This piece bolts a 25 kg servo motor to its machine and carries the shaft's fixed bearing. Depths run rearward from the mounting face; angles run anticlockwise from the right, seen from the rear.
- Machine: 176 mm square flange; pilot 114.3 0/-0.025, 3 high; four 13.5 holes on a 200 circle at 45°. Nothing else stands proud.
- Frame: end face at 18, bore 164 H7, M8 threads on a 184 circle at 30, 120, 210 and 300°. An 8 mm dowel at 330° stands 8 forward. This joint is sealed against coolant.
- Bearing: 80 outside, from 11 to 29, clamped from the front with 14 kN.
- Front cover: 107.8 across, its rim reaching back to 8.7, with an O-ring round it and four M5 screws on a 90 circle at 45°.
- Keep clear: windings from 23, radius 58 to 74; rotor from 35.
- Two opposite M8 eye-bolt threads.
- Bearing load 4.0 kN radial, 980 N axial.
- 4,000 a year.

The flange is 18 mm thick and the bearing hub deep, so I cast it in a gravity die. A356 fills such sections soundly, and the seats and seal faces are then turned.

The M8 heads sink into pockets 9.5 deep. Washer and head take 8.8, so they end 0.7 below the mounting face. Each pocket opens to its own side of the flange and has 3° of draft.

Behind the face the metal is hollowed to a stepped 5 mm web with eight ribs. At the step, round the cover's recess, the wall is 4 mm. The ribs end at 17, which leaves 6 mm to the windings. The hub has a 6 mm wall and ends at 33, 2 mm before the rotor. Its 4 mm shoulder takes the bearing clamp at 14,000/(π x 80 x 4) = 14 MPa in shear.

The spigot carries an O-ring groove 2.8 wide. The dowel hole is 8.2, loose, so that only the spigot centres the bracket.

The model, in build123d:

```python
"""Front bracket."""

import math
from build123d import *

POUR_STOCK = 1.2
DRAFT, CORE_DRAFT = 1, 2
LEAD = 0.5  # lead-in chamfer
EDGE_BREAK = 0.3  # on cut edges that a hand meets
PITCH = {2.5: 0.45, 3: 0.5, 4: 0.7, 5: 0.8, 6: 1, 8: 1.25}
TAP_DRILL = {2.5: 2.05, 3: 2.5, 4: 3.3, 5: 4.2, 6: 5, 8: 6.8}
CLEAR = {2.5: 2.9, 3: 3.4, 4: 4.5, 5: 5.5, 6: 6.6, 8: 9}
DRILL_POINT = 140
SIZE = 176
FLANGE_T, FLANGE_CORNER, FLANGE_CORNER_R, FLANGE_DRAFT = 18, 14, 3, 1.5
MOUNT_PCD, MOUNT_D, MOUNT_ANGLE = 200, 13.5, 45
PILOT_D = 114.29
PILOT_H = 3
TIE_PCD, TIE_M = 184, 8
TIE_ANGLES = (30, 120, 210, 300)  # body screws, one a side
SPARE_ANGLES = (60, 150, 240, 330)
LIFT_ANGLES, LIFT_SINK_D = SPARE_ANGLES[::2], 9  # M8 for eye bolts
DOWEL_ANGLE = SPARE_ANGLES[3]
DOWEL_LOOSE = 8.2
DOWEL_DEPTH = 9
POCKET_W, POCKET_DEPTH, POCKET_DRAFT, POCKET_BEVEL, POCKET_EDGE_R = 19, 9.5, 3, 0.6, 1.2
WEB_T, RIM_IN_R, RIB_W, RIB_COUNT, COVER_BOSS_D = 5, 77, 4, 8, 12  # inside of the bracket
COVER_D = 108
COVER_SEAT_AT = 9
COVER_PCD = 90
COVER_M = 5
COVER_ANGLE = 45
COVER_ANGLES = range(COVER_ANGLE, 360, 90)
RING_LEAD_ANGLE = 20
RING_LEAD_R = 0.3
RECESS_LEAD_L = 1.4
FRONT_BEARING = (40, 80, 18)
FRONT_BEARING_AT = 11
COLLAR_AT = FRONT_BEARING_AT + FRONT_BEARING[2]
RING_LAND_D = 70
HUB_SHOULDER_T = 4
COVER_THREAD = 13
HUB_END_AT = COLLAR_AT + HUB_SHOULDER_T
FRONT_REGISTER_D = 164
SPIGOT_L = 6
GLAND_DEPTH = 1.5
GLAND_W = 2.8
GLAND_FROM = 1.5
CENTRING_PLAY = 0.01
UP = (Align.CENTER, Align.CENTER, Align.MIN)


def polar(r, angle):
    return (r * math.cos(math.radians(angle)), r * math.sin(math.radians(angle)))


def circle_of(pcd, angles):
    return [polar(pcd / 2, angle) for angle in angles]


def slope(depth, angle):
    return depth * math.tan(math.radians(angle))


def section(points):
    """Half section of a round piece, from (r, z) or (r, z, fillet radius)."""
    with BuildSketch(Plane.XZ) as half:
        Polygon(*[point[:2] for point in points], align=None)
        for r, z, radius in (point for point in points if len(point) == 3):
            fillet(half.vertices().sort_by_distance((r, z, 0))[0], radius)
    return half.sketch


def blind_hole(d, depth):
    """A drilled hole from z = 0 down, with the drill's point."""
    with BuildPart() as hole:
        revolve(section([(0, 0), (d / 2, 0), (d / 2, -depth), (0, -depth - slope(d / 2, 90 - DRILL_POINT / 2))]))
    return hole.part


def drill_depth(m, thread):
    return thread + 2 * PITCH[m]


def tapped_hole(m, thread):
    with BuildPart() as hole:
        add(blind_hole(TAP_DRILL[m], drill_depth(m, thread)))
        Cylinder(m / 2, thread, align=(Align.CENTER, Align.CENTER, Align.MAX))
    return hole.part


def cored_hole(d, depth, draft=DRAFT):
    """What a core pin leaves, from z = 0 up."""
    with BuildPart() as pin:
        Cone(d / 2, d / 2 - slope(depth, draft), depth, align=UP)
    return pin.part


def inside_corners(part):
    """The sharp hollow edges of a casting or moulding, which get a radius."""
    normals = {}
    for face in part.faces():
        for edge in face.edges():
            normals.setdefault(edge, []).append(face.normal_at(edge @ 0.5))
    return [edge for edge, (one, *other) in normals.items()
            if other and one.get_angle(other[0]) > 10 and part.is_inside(edge @ 0.5 + (one - other[0]).normalized() * 0.05)]


def rim_at(part, height, plane=Plane.XY):
    """The outer edges of the flat face at that height."""
    faces = part.faces().filter_by(plane).filter_by(lambda face: abs(plane.to_local_coords(face.center()).Z - height) < 0.01)
    return faces.sort_by(SortBy.AREA)[-1].outer_wire().edges()


def spigot(d, root, way, play):
    """Outline of a spigot with its O-ring groove, from its root to its end."""
    r, floor = (d - play) / 2, d / 2 - GLAND_DEPTH
    steps = [(r, 0), (r, GLAND_FROM), (floor, GLAND_FROM), (floor, GLAND_FROM + GLAND_W), (r, GLAND_FROM + GLAND_W),
             (r, SPIGOT_L - LEAD), (r - LEAD, SPIGOT_L)]
    return [(radius, root + way * z) for radius, z in steps]


BEARING_BORE_R = FRONT_BEARING[1] / 2
BRACKET_FACE = [(PILOT_D / 2 - LEAD, -PILOT_H), (PILOT_D / 2, LEAD - PILOT_H), (PILOT_D / 2, 0)]
BRACKET_RECESS = [(COVER_D / 2 + slope(RECESS_LEAD_L, RING_LEAD_ANGLE), -PILOT_H), (COVER_D / 2, RECESS_LEAD_L - PILOT_H, RING_LEAD_R), (COVER_D / 2, COVER_SEAT_AT),
                  (BEARING_BORE_R + LEAD, COVER_SEAT_AT), (BEARING_BORE_R, COVER_SEAT_AT + LEAD), (BEARING_BORE_R, COLLAR_AT),
                  (RING_LAND_D / 2, COLLAR_AT), (RING_LAND_D / 2, HUB_END_AT)]
BRACKET_SPIGOT = spigot(FRONT_REGISTER_D, FLANGE_T, 1, CENTRING_PLAY)


def flange_outline(z=0):
    with BuildSketch(Plane.XY.offset(z)) as outline:
        Rectangle(SIZE, SIZE)
        chamfer(outline.vertices(), FLANGE_CORNER)
        fillet(outline.vertices(), FLANGE_CORNER_R)
    return outline.sketch


def flange_blank():
    with BuildPart() as flange:
        extrude(flange_outline(-POUR_STOCK), amount=FLANGE_T + 2 * POUR_STOCK, taper=FLANGE_DRAFT)
    return flange.part


def flange_edge_breaks():
    """What the chamfer mill takes off round both faces of the flange."""
    with BuildPart() as flange:
        add(flange_blank())
        Box(2 * SIZE, 2 * SIZE, FLANGE_T, align=UP, mode=Mode.INTERSECT)
        chamfer(rim_at(flange.part, 0) + rim_at(flange.part, FLANGE_T), EDGE_BREAK)
    with BuildPart() as cut:
        Box(2 * SIZE, 2 * SIZE, FLANGE_T, align=UP)
        add(flange.part, mode=Mode.SUBTRACT)
    return cut.part


def screw_pockets(depth, draft, wider=0):
    """Four pockets for the bracket screws, each open to its own side of the flange; shallow and steep, the bevel round their mouths."""
    x, y = polar(TIE_PCD / 2, TIE_ANGLES[0])
    with BuildPart() as pockets:
        with BuildSketch(Plane.XY.offset(depth)):
            with PolarLocations(0, 4):
                with Locations((x + POCKET_W / 2, y)):
                    SlotCenterToCenter(POCKET_W, POCKET_W + wider + 2 * slope(POCKET_DEPTH - depth, POCKET_DRAFT))
        extrude(amount=-depth - POUR_STOCK, taper=-draft)
    return pockets.part


def pocket_edges(part):
    """Where the pockets' walls break out of the flange's sides."""
    screws = [Vector(x, y, POCKET_DEPTH / 2) for x, y in circle_of(TIE_PCD, TIE_ANGLES)]
    return [edge for edge in part.edges() if edge.bounding_box().size.Z > POCKET_DEPTH / 2 and max(abs(edge.center().X), abs(edge.center().Y)) > SIZE / 2 - 1
            and min((edge.center() - screw).length for screw in screws) < 0.75 * POCKET_W]


def bracket_casting():
    rear, rim, hub = FLANGE_T + POUR_STOCK, FLANGE_T + SPIGOT_L + POUR_STOCK, HUB_END_AT + POUR_STOCK
    spigot_r, hub_r, floor = FRONT_REGISTER_D / 2 + POUR_STOCK, COVER_PCD / 2 + 1, COVER_SEAT_AT + WEB_T
    pilot_r, recess_r, bore_r = PILOT_D / 2 + POUR_STOCK, COVER_D / 2 - POUR_STOCK, BEARING_BORE_R - POUR_STOCK
    front, seat, shoulder, hole_r = -PILOT_H - POUR_STOCK, COVER_SEAT_AT - POUR_STOCK, COLLAR_AT - POUR_STOCK, RING_LAND_D / 2 - POUR_STOCK
    with BuildPart() as casting:
        add(flange_blank())
        revolve(section([(0, front), (pilot_r - 0.1, front), (pilot_r + 0.1, -POUR_STOCK), (spigot_r + 0.1, -POUR_STOCK), (spigot_r + 0.1, rear),
                         (spigot_r - 0.1, rim), (hub_r + 5, rim), (hub_r + 5, hub), (0, hub)]))
        # the hollow behind the web, its ribs, and bosses for the cover's screws
        revolve(section([(hub_r, hub), (hub_r + 0.6, floor, 2), (recess_r + WEB_T, floor, 3), (recess_r + WEB_T + 0.4, WEB_T, 2),
                         (RIM_IN_R, WEB_T, 2), (RIM_IN_R + 0.9, hub)]), mode=Mode.SUBTRACT)
        with BuildSketch(Plane.XY.offset(WEB_T - 1)):
            with PolarLocations((hub_r + RIM_IN_R) / 2, RIB_COUNT):
                Rectangle(RIM_IN_R - hub_r + 4, RIB_W + 1)
        extrude(amount=FLANGE_T - WEB_T, taper=CORE_DRAFT)
        with Locations(*[(x, y, floor - 1) for x, y in circle_of(COVER_PCD, COVER_ANGLES)]):
            add(cored_hole(COVER_BOSS_D + 1, hub - floor + 1, CORE_DRAFT))
        revolve(section([(0, front), (recess_r + 0.2, front), (recess_r - 0.2, seat, 1), (bore_r + 0.25, seat), (bore_r - 0.2, shoulder, 1.5),
                         (hole_r + 0.1, shoulder), (hole_r - 0.1, hub), (0, hub)]), mode=Mode.SUBTRACT)
        add(screw_pockets(POCKET_DEPTH, POCKET_DRAFT), mode=Mode.SUBTRACT)
        with Locations(*[(x, y, -POUR_STOCK) for x, y in circle_of(MOUNT_PCD, range(MOUNT_ANGLE, 360, 90))]):
            add(cored_hole(MOUNT_D - 2 * POUR_STOCK, rear + POUR_STOCK, CORE_DRAFT), mode=Mode.SUBTRACT)
        fillet(inside_corners(casting.part), 1.5)
        fillet(pocket_edges(casting.part), POCKET_EDGE_R)
        add(screw_pockets(POCKET_BEVEL, 45), mode=Mode.SUBTRACT)
    return casting.part


far, rim = SIZE, FLANGE_T + SPIGOT_L
with BuildPart() as bracket:
    add(bracket_casting())
    revolve(section([(far, 0), *BRACKET_FACE[::-1], *BRACKET_RECESS, (RIM_IN_R - 5, HUB_END_AT), (RIM_IN_R - 5, rim),
                     *BRACKET_SPIGOT[::-1], (far, FLANGE_T)]), mode=Mode.INTERSECT)
    add(flange_edge_breaks(), mode=Mode.SUBTRACT)
    for face in (Plane.YX, Plane.XY.offset(FLANGE_T)):
        with Locations(face):
            with PolarLocations(MOUNT_PCD / 2, 4, MOUNT_ANGLE):
                CounterSinkHole(MOUNT_D / 2, MOUNT_D / 2 + EDGE_BREAK, counter_sink_angle=90)
    with Locations(*circle_of(TIE_PCD, TIE_ANGLES)):
        Hole(CLEAR[TIE_M] / 2)
    with Locations(*[Location(place + (0,), (180, 0, 0)) for place in circle_of(TIE_PCD, LIFT_ANGLES)]):
        CounterSinkHole(TIE_M / 2, LIFT_SINK_D / 2, counter_sink_angle=90)
    with Locations(*[Location(place + (COVER_SEAT_AT,), (180, 0, 0)) for place in circle_of(COVER_PCD, COVER_ANGLES)]):
        add(tapped_hole(COVER_M, COVER_THREAD), mode=Mode.SUBTRACT)
    with Locations((*polar(TIE_PCD / 2, DOWEL_ANGLE), FLANGE_T)):
        add(blind_hole(DOWEL_LOOSE, DOWEL_DEPTH), mode=Mode.SUBTRACT)

result = bracket.part
```
